Gives two motors something to screw into at the open end of a thin arm.

- The arm is a square tube, 94 mm inside, with 7 mm inside corners and 3 mm walls. Its extruded size varies a little.
- Motor axis: vertical, 50 mm in from the tube's open end. One motor stands on top of the arm, one hangs below.
- Each is held by four M8 screws on a 54 mm square about that axis. They reach 14.5 mm in from the tube's outer face.
- Each motor gives up to 750 N of thrust along the axis and 55 N m about it.
- Every gram here sits at the end of a long arm.
- Outdoors; 16 a year.

The 3 mm tube wall is too thin to thread, so the block puts metal behind it. I mill it from 6061 bar, half from each end, and anodise it.

Outside it is 93 mm square, leaving 1 mm in all for bonding paste and the tube's tolerance. One end is chamfered 0.8 mm so it slides in. At 84 mm long it spans the 54 mm screw pattern with 15 mm beyond each row, and ends 8 mm inside the tube's mouth.

A window of 84 x 70 mm runs right through. It leaves 11.5 mm above and below, where the M8 threads are, and 4.5 mm at the sides, which only tie the two together. The block weighs about 0.64 kg; solid it would be nearly 2 kg. Torque puts only 55 / (4 x 0.038) = 360 N sideways on each screw.

The model, in build123d:

```python
"""Tip block."""

from build123d import *

TUBE, TUBE_WALL, TUBE_R = 100, 3, 10
BOND = 0.5
LEAD_IN = 0.8  # the chamfer where pieces slide together
TIP_BLOCK_L, TIP_WINDOW = 84, (84, 70)
FOOT_PITCH = 54
PX = (1, 0, 0)
DOWN = (0, 0, -1)
SIDES = (1, -1)
CUT = Mode.SUBTRACT


def grid(dx, dy, z=0, at=(0, 0)):
    return [(at[0] + i * dx / 2, at[1] + j * dy / 2, z) for i in SIDES for j in SIDES]


def rods(d, spots, way, length, mode=Mode.ADD):
    with Locations(*[Plane(spot, z_dir=way).location for spot in spots]):
        Cylinder(d / 2, length, align=(Align.CENTER, Align.CENTER, Align.MIN), mode=mode)


def holes(d, spots, way, depth):
    rods(d, spots, way, depth, CUT)


def rounded(plane, w, h, r, spots=((0, 0),)):
    with BuildSketch() as sketch:
        with Locations(*spots):
            RectangleRounded(w, h, r)
    return plane * sketch.sketch


def prism(sketch, way, length, mode=Mode.ADD):
    extrude(sketch, amount=length, dir=way, mode=mode)


def lead_in(piece, way):
    chamfer(piece.faces().sort_by(way)[-1].edges(), LEAD_IN)


size, end = TUBE - 2 * TUBE_WALL - 2 * BOND, Plane.YZ.offset(-TIP_BLOCK_L / 2)
with BuildPart() as block:
    prism(rounded(end, size, size, TUBE_R - TUBE_WALL - BOND), PX, TIP_BLOCK_L)
    prism(rounded(end, *TIP_WINDOW, 11), PX, TIP_BLOCK_L, CUT)
    lead_in(block, -Axis.X)
    holes(8, grid(FOOT_PITCH, FOOT_PITCH, size / 2), DOWN, size)

result = block.part
```
